- Holds an ultrasonic sensor that watches the tree row beside a slow orchard vehicle. There is one on each side: 240 a year.
- Carrier: the flat outer wall of an 80 mm square steel post. Datum is the post's centreline.
- Sensor: 120 g, with a foot 28 mm wide and 60 mm high. Two M5 screws, 44 mm apart one above the other, come from the outside. Its centre must sit 240 mm ahead of the datum, to see past a console.
- The sensor must be changeable from outside with one screwdriver.
- Branches push against it sideways; allow 500 N at the sensor.
- Rain, mud and hose washing.

A flat plate is enough, because the post's wall and the sensor's foot are parallel. It is laser-cut from 6 mm S355, 290 x 70 mm, with 10 mm corner radii toward the branches.

The plate laps 65 mm onto the post and is welded there. A branch pressing with 500 N acts 200 mm ahead of the post's edge. That makes 100 Nm on a section of 70 x 6 mm, or about 240 MPa, below the yield of 355 MPa.

The two M5 holes are tapped in the plate, so no nut has to be held behind it when the sensor is changed. Six millimetres gives 1.2 diameters of thread. The height of 70 mm leaves 5 mm above and below the sensor's foot. The plate has no left or right hand, so one piece serves both sides.

The model, in build123d:

```python
"""Sensor bracket."""

import functools
from build123d import *

SENSOR_PITCH = 44
SENSOR_AHEAD, SENSOR_BRACKET = 240, (290, 70, 6)  # sensor's centre ahead of the post's centreline; plate's length, height and thickness
S355 = "structural steel S355"
YELLOW = "#f2a900 paint"


def holes(plane, diameter, *points, depth=4000, start=None):
    """Holes square to a plane: right through, or from start to depth."""
    with Locations(*[plane * Pos(x, y, 0 if start is None else start + depth / 2) for x, y in points]):
        Cylinder(diameter / 2, abs(depth), mode=Mode.SUBTRACT)


def row(pitch, count):
    return [pitch * (k - (count - 1) / 2) for k in range(count)]


PIECES = {}


def named(part, name, entry):
    part.label, PIECES[name] = name, entry
    return part


def piece(entry):
    """Enters the piece that a make_ function gives in the parts list, under the function's name."""
    def enter(make):
        folder = make.__name__.removeprefix("make_")
        listed = entry if "bought" in entry else {"folder": folder, **entry}
        return functools.cache(lambda: named(make(), folder.replace("_", " ").capitalize(), listed))
    return enter


def made(material, finish):
    return piece({"material": material, "finish": finish})


@made(S355, YELLOW)
def make_sensor_bracket():
    """Lapped on the post's outer wall; it carries the sensor at its front end. The origin is the plate's middle, 120 ahead of the post's centreline; y points forward and z up."""
    with BuildPart() as plate:
        with BuildSketch(Plane.YZ):
            RectangleRounded(*SENSOR_BRACKET[:2], 10)
        extrude(amount=SENSOR_BRACKET[2] / 2, both=True)
        holes(Plane.YZ, 5, *[(SENSOR_AHEAD / 2, z) for z in row(SENSOR_PITCH, 2)])
    return plate.part


result = make_sensor_bracket()
```
